- One of two side plates that carry a chassis rail on past its load wheel, on a driverless vehicle. Datum: the wheel's axle, 75 mm above the floor.
- Wheel: 150 mm diameter, 40 mm wide, centred in a 50 mm gap between the two plates.
- Rail: tube 50 wide and 100 high. It ends 100 mm ahead of the axle; its underside is 19.5 mm and its top 119.5 mm above the axle.
- The structure behind joins on up to 160 mm behind the axle, at the same height as the rail.
- Axle pin: 25 mm, drawn out sideways. Its keeper takes an M6 screw 40 mm behind the axle.
- Load: up to 5.1 kN per wheel, half on each plate.
- Indoors, dry floor. 480 a year.

The wheel's top is 75 mm above the axle and the rail's underside only 19.5 mm, so the rail has to stop and something flat must pass on both sides of the tyre. I laser-cut a plate of 9.53 mm S235, which welds straight to the tube, and drill the pin and keeper holes.

The upper part is a bar as high as the rail. It laps the rail by 100 mm, for long welds, and runs on to 160 mm behind the axle. At the rail's end the wheel's 5.1 kN acts 100 mm away: 510 Nm on two plates, or 16 MPa. A lobe with 45° flanks hangs down round the pin. It ends 30 mm below the axle, which leaves 17.5 mm of steel under the bore and 45 mm to the floor. The pin presses on its hole with 2,550 / (25 × 9.53) = 11 MPa, so no bush is needed for a pin that stands still.

CAD program (OpenSCAD, mm):

```openscad
// Fork cheek. Two of them carry each rail on, round its load wheel; the origin is on the axle.

$fn = 96;

THIN = 1.52;
PLATE_10 = 9.53;
PAN_TOP = 196;
FRAME_TUBE = [50, 100, 4];
RAIL_ENDS = [360, 1650];
FRAME_END = 1910;
FRAME_TOP = PAN_TOP - THIN;
FRAME_BOTTOM = FRAME_TOP - FRAME_TUBE[1];
LOAD_AXLE_X = 1750;
LOAD_WHEEL = [150, 40];
LOAD_BEARING = [25, 52, 15];
FORK_LAP = 100;
FORK_LOBE = 55;
FORK_BOTTOM = 45;
FLAG_SCREW = 40;
LOBE_RADIUS = 20;
CORNER_RADIUS = 4;

low = FORK_BOTTOM - LOAD_WHEEL[0] / 2;
under = FRAME_BOTTOM - LOAD_WHEEL[0] / 2;
top = FRAME_TOP - LOAD_WHEEL[0] / 2;
front = RAIL_ENDS[1] - FORK_LAP - LOAD_AXLE_X;
rear = FRAME_END - LOAD_AXLE_X;
root = FORK_LOBE + under - low;

module bar() {
    translate([front, under])
        offset(r = CORNER_RADIUS) offset(delta = -CORNER_RADIUS)
            square([rear - front, top - under]);
}

// The lobe round the axle, its sides at 45 degrees, reaching up into the bar.
module lobe() {
    hull() {
        for (side = [-1, 1])
            translate([side * (FORK_LOBE - LOBE_RADIUS * tan(22.5)), low + LOBE_RADIUS])
                circle(r = LOBE_RADIUS);
        translate([-root, under])
            square([2 * root, (top - under) / 2]);
    }
}

module outline() {
    // Rounds the inner corners where the lobe meets the bar.
    offset(r = -LOBE_RADIUS) offset(delta = LOBE_RADIUS)
        union() {
            bar();
            lobe();
        }
}

linear_extrude(height = PLATE_10)
    difference() {
        outline();
        circle(d = LOAD_BEARING[0]);
        translate([FLAG_SCREW, 0])
            circle(d = 6);
    }
```
